Job: carry a small gearmotor's rotation through an angle sensor to a pin that drives a robot's leg. Datum: the shoulder on the motor's shaft, z outward along the axis.

The shaft is 2.0 mm across, flatted to 1.5 mm, and reaches z 2.5. The sensor's rotor has a 4.0 mm bore, flatted to 3.5 mm on the same side, from z 3.5 to 6.2. It rides on this part, which also centres it, and should follow within 1° each way. A 0.8 mm steel pin stands parallel to the axis at 3.0 mm radius, opposite the flats. The next piece on that pin starts at z 8.8, and the leg pushes on the pin around z 12.3.

The motor can deliver 25 mN m when the leg is blocked, and runs at up to 6.25 turns/s. Dry indoor use. We need 80 a year.

I print the crank solid in PETG, standing on its arm, and then cut the fits: the shaft's bore is broached, the neck milled and the pin hole drilled. Eighty a year don't justify a mould.

The neck is 6.5 mm long and 3.97 mm across, with a flat 0.485 mm deep, so 3.485 mm across. In the 4.0 mm rotor that leaves 0.03 mm across the round and 0.015 mm across the flat. Driving the rotor pushes the neck off the rotor's flat, so all 0.015 mm opens there, and the flat's edges lie 1.30 mm from its middle: 0.015 / 1.30 is 0.7° of play each way, within the 1° allowed. A flat 0.5 mm deep, like the rotor's own, would let 0.03 mm open there and give 1.3°, which misses by 0.3°. The bore is 2.05 mm and flatted, so it slips on with room for glue, and the flat takes the torque. Even counted as a plain tube of 3.0 mm, the size inside the neck's flat, it sees 16 × 25 × 3.0 / (π × (3.0⁴ − 2.05⁴)) = 6.0 MPa in twist. Bending is the harder load: 25 mN m at 3.0 mm is 8.3 N on the pin, 9.8 mm beyond the shaft's end, so 82 N mm. Across the arm the neck's section has 11.0 mm⁴, and 82 × 1.985 / 11.0 = 15 MPa, which pulls the print's layers apart. Well-printed PETG holds some 25 MPa that way, so the neck holds, but with a margin of only about 1.7.

The arm begins 0.3 mm beyond the rotor and is 2.3 mm thick, which brings it to z 8.8. It tapers from 4.6 mm round the axis to 3.2 mm round the pin. The pin's hole is 0.85 mm, for glue.

The model, in FreeCAD:

```python
"""Crank. z = 0 is the end that seats on the motor shaft's shoulder; the pin stands at +x."""

import math
import FreeCAD as App
import Part
from FreeCAD import Vector

THROW = 3.0
GLUE_GAP = 0.05  # on the diameter
SHAFT_D = 2.0
SHAFT_FLAT = 0.5
CRANK_X, ARM_X, ARM_T = 20.4, 26.9, 2.3
CRANK_D, CRANK_FLAT = 3.97, 0.485  # milled to the sensor's 4 mm D bore, in which it turns by 0.7 degrees each way at most
HUB_D, ARM_END_D = 4.6, 3.2
CRANK_BORE = SHAFT_D + GLUE_GAP  # it slips on up to the shaft's shoulder; the flat takes the torque, and epoxy keeps it on
PIN_HOLE_D = 0.85


def flatted(diameter, flat):
    x = flat - diameter / 2
    y = math.sqrt((diameter / 2) ** 2 - x ** 2)
    low, high = Vector(x, -y, 0), Vector(x, y, 0)
    arc = Part.Arc(low, Vector(diameter / 2, 0, 0), high)
    return Part.Face(Part.Wire([arc.toShape(), Part.makeLine(high, low)]))


neck = ARM_X - CRANK_X
crank = flatted(CRANK_D, CRANK_FLAT).extrude(Vector(0, 0, neck))

lean = math.asin((HUB_D - ARM_END_D) / 2 / THROW)
up = Vector(math.sin(lean), math.cos(lean), 0)
down = Vector(up.x, -up.y, 0)
centre, pin = Vector(0, 0, neck), Vector(THROW, 0, neck)
hub_top, hub_bottom = centre + up * (HUB_D / 2), centre + down * (HUB_D / 2)
end_top, end_bottom = pin + up * (ARM_END_D / 2), pin + down * (ARM_END_D / 2)
outline = Part.Wire([
    Part.Arc(hub_top, Vector(-HUB_D / 2, 0, neck), hub_bottom).toShape(),
    Part.makeLine(hub_bottom, end_bottom),
    Part.Arc(end_bottom, Vector(THROW + ARM_END_D / 2, 0, neck), end_top).toShape(),
    Part.makeLine(end_top, hub_top),
])
arm = Part.Face(outline).extrude(Vector(0, 0, ARM_T))
crank = crank.fuse(arm).removeSplitter()

crank = crank.cut(flatted(CRANK_BORE, SHAFT_FLAT).extrude(Vector(0, 0, neck + ARM_T)))
crank = crank.makeChamfer(0.2, [e for e in crank.Edges if e.CenterOfMass.z < 0.01])
crank = crank.cut(Part.makeCylinder(PIN_HOLE_D / 2, ARM_T, pin))

result = crank
Part.show(result)
```
